Between two spinning blade rows of a vacuum pump stands a fixed row of vanes that stops the gas's swirl. The rotor is one piece, so the row must come in two halves from the sides. This job is one half; 1,600 are needed a year.

Take the underside of its rim as zero.

- Rim: pinched between two rings that bear from 259 mm diameter outward, inside a lip of 276.4 mm bore. The upper ring's face is at 1 mm.
- Rotor drum: 194 mm diameter. It can come 0.8 mm outward by growth and shift.
- Blades: 256 mm across. The row below ends at −1.5 mm and the row above starts at 6.5 mm. They lean 20° from flat, top edge leading, and turn clockwise from above.
- The rotor can move 0.26 mm along its axis.

The gas is hot and carries chlorine.

1,600 a year are too few to pay for a progressive die, so the half disc is cut by laser from one 1 mm sheet, and a simple forming die bends all its vanes in one stroke. Aluminium 5052-H32 takes the bend, whose inner radius equals the sheet. Bare, it wouldn't be fit for the gas: chlorine pits aluminium once moist air comes in at a venting. So each half is anodised 10 µm thick all over, and the layer's pores are sealed in hot water. This comes after bending, which would crack the layer, and adds only 0.01 mm to the sheet.

Each half has 25 vanes, turned up 20° with their top edges toward the anticlockwise side, opposite to the blades. A 1 mm slit frees each vane on three sides. Spokes 2 mm wide stay between them. Each vane hangs on its spoke along the bend, and a 4 mm inner rim ties the spokes together.

The vanes are longest at the outside, where they reach 5.1 mm. That leaves 1.4 mm to the blades above, and 1.1 mm when the rotor moves its 0.26 mm. The inner bore is 197 mm, 1.5 mm from the drum at rest. The rim's outside is 276 mm, so 8.5 mm of its width is pinched.

The part in FreeCAD (millimetres):

```python
"""Lower stator half. It is anodised after bending; the layer, 0.01 mm thick, is left out."""

import FreeCAD as App
import Part
from FreeCAD import Vector
from math import radians

X, Z = Vector(1, 0, 0), Vector(0, 0, 1)

ROW_GAP = 1.5
ROOT, ANGLE, VANES = 194, 20, 25  # vanes in each stator half
CHANNEL_D, RIM_D = 259, 276
SHEET, INNER_RIM, SPOKE_W, SLIT, VANE_K, END_SPOKE = 1, 4, 2, 1, 0.38, 1.2  # the last in degrees


def polygon(*points):
    return Part.Face(Part.makePolygon([*points, points[0]]))


def vane_layout():
    """In the flat, for a spoke along +x: the turn to the next spoke, the window between the two, the vane in it, and the bend's length."""
    pitch = (180 - 2 * END_SPOKE) / VANES
    turn = App.Rotation(Z, pitch)
    inner, outer, root = ROOT / 2 + ROW_GAP + INNER_RIM, CHANNEL_D / 2, SPOKE_W / 2 + SHEET / 2
    window = [Vector(x, SPOKE_W / 2, 0) for x in (inner, outer)]
    window += [turn.multVec(Vector(x, -SPOKE_W / 2, 0)) for x in (outer, inner)]
    vane = [Vector(x, root, 0) for x in (inner + SLIT, outer - SLIT)]
    vane += [turn.multVec(Vector(x, -SPOKE_W / 2 - SLIT, 0)) for x in (outer - SLIT, inner + SLIT)]
    return pitch, window, vane, radians(ANGLE) * (1 + VANE_K) * SHEET


def make_stator_half():
    pitch, window, (a, b, *tip), bend = vane_layout()
    angles = [END_SPOKE + i * pitch for i in range(VANES)]
    hinge = Vector(0, a.y, 2 * SHEET)

    # The vane: its root in the sheet, the bend, and the flat beyond it
    root = Part.makeBox(b.x - a.x, SHEET, SHEET, Vector(a.x, a.y - SHEET, 0))
    section = polygon(a, a + Z * SHEET, b + Z * SHEET, b)
    curve = section.revolve(hinge, X, ANGLE)
    flat = polygon(a, b, *[p - Vector(0, bend, 0) for p in tip]).extrude(Z * SHEET)
    vane = root.fuse([curve, flat.rotated(hinge, X, ANGLE)]).removeSplitter()

    # The half ring, with a window for each vane
    inner, outer = ROOT / 2 + ROW_GAP, RIM_D / 2
    section = polygon(Vector(inner, 0, 0), Vector(inner, 0, SHEET), Vector(outer, 0, SHEET), Vector(outer, 0, 0))
    ring = section.revolve(Vector(0, 0, 0), Z, 180)
    opening = polygon(*window).extrude(Z * SHEET)
    part = ring.cut([opening.rotated(Vector(0, 0, 0), Z, angle) for angle in angles])
    part = part.fuse([vane.rotated(Vector(0, 0, 0), Z, angle) for angle in angles])
    return part.removeSplitter()


result = make_stator_half()
Part.show(result)
```
